Please design the seal between a robot hull and its flat steel lid. It keeps dust and showers out; it need not hold water back under pressure.

Datum: the centre of the hull's opening.
- The hull's flat top edge measures 340 x 510 mm outside and 296 x 467 mm inside.
- Eight M4 rivet nuts stand on that edge: at the corners (±160, ±245 mm) and midway along each side (±160, 0 and 0, ±245). Their heads are 9 mm across and 1 mm high, and the lid rests on them.
- Only the four corner points have screws. The lid is 1.5 mm thick and has a 4.5 mm hole over each of the eight nuts, which are closed at the bottom.

The lid comes off for battery work, and the seal should then stay on the hull. It sees 0 to 35 °C. One per robot, 200 a year.

The nuts' heads hold the lid 1 mm above the hull, so the seal has to fill that gap softly. Foam 1.5 mm thick is squeezed by a third at the screws. Between them the lid is too limp to hold that squeeze. Soft closed-cell foam pushes back with about 10 kPa, or 0.2 N per mm of edge, which with screws at the corners only would bow the lid by some 15 mm over the 490 mm between them. A lift of 0.5 mm already frees the foam, so midway it would barely touch, and rain could also come in through the lid's open holes there. That would be a dust seal at best and wouldn't keep showers out.

The four middle nuts therefore need screws too. The lid's designer is asked for four more M4 x 12 with washers, like those at the corners, and the ring is drawn for all eight. Battery work then means undoing eight screws instead of four. Half the span cuts the bow to a sixteenth, or 0.9 mm if the foam kept its full push. But that push fades to nothing over 0.5 mm of lift, so the lid settles about 0.3 mm up: 0.9 / (1 + 0.9 / 0.5). Some 0.2 mm of squeeze is thus left midway between the screws and more near them, and the holes are filled, so the foam touches all round and keeps showers out.

The ring is 338 x 508 mm outside, 1 mm inside the hull's edge all round, so it doesn't show or catch. It is 20 mm wide, which keeps its inner edge on the steel and leaves foam on both sides of every nut: 4 mm outside and 6 mm inside.

Eight 10 mm holes clear the 9 mm heads, so the lid rests on metal and not on foam. The ring is laser-cut in one piece, without joints at the corners, from self-adhesive sheet. The adhesive holds it to the hull when the lid is lifted.

CAD program (build123d, mm):

```python
"""Lid gasket."""

from build123d import *

HULL_L = 510
HULL_W = 340
WALL_X, WALL_Y = HULL_W / 2, HULL_L / 2
LID_R = 1
LID_INSET = 10
LID_X, LID_Y = WALL_X - LID_INSET, WALL_Y - LID_INSET
LID_SCREWS = [(x, y) for y in (-LID_Y, LID_Y) for x in (LID_X, -LID_X)]
LID_SCREWS += [(LID_X, 0), (-LID_X, 0), (0, -LID_Y), (0, LID_Y)]  # midway along each side, against the lid's bow
GASKET_T, GASKET_W, GASKET_INSET, GASKET_HOLE = 1.5, 20, 1, 10  # squeezed by a third at the eight screws and less between them

w, l = HULL_W - 2 * GASKET_INSET, HULL_L - 2 * GASKET_INSET
with BuildPart() as gasket:
    with BuildSketch():
        RectangleRounded(w, l, LID_R)
        RectangleRounded(w - 2 * GASKET_W, l - 2 * GASKET_W, LID_R, mode=Mode.SUBTRACT)
    extrude(amount=GASKET_T)
    with Locations(*LID_SCREWS):
        Hole(GASKET_HOLE / 2)

result = gasket.part
```
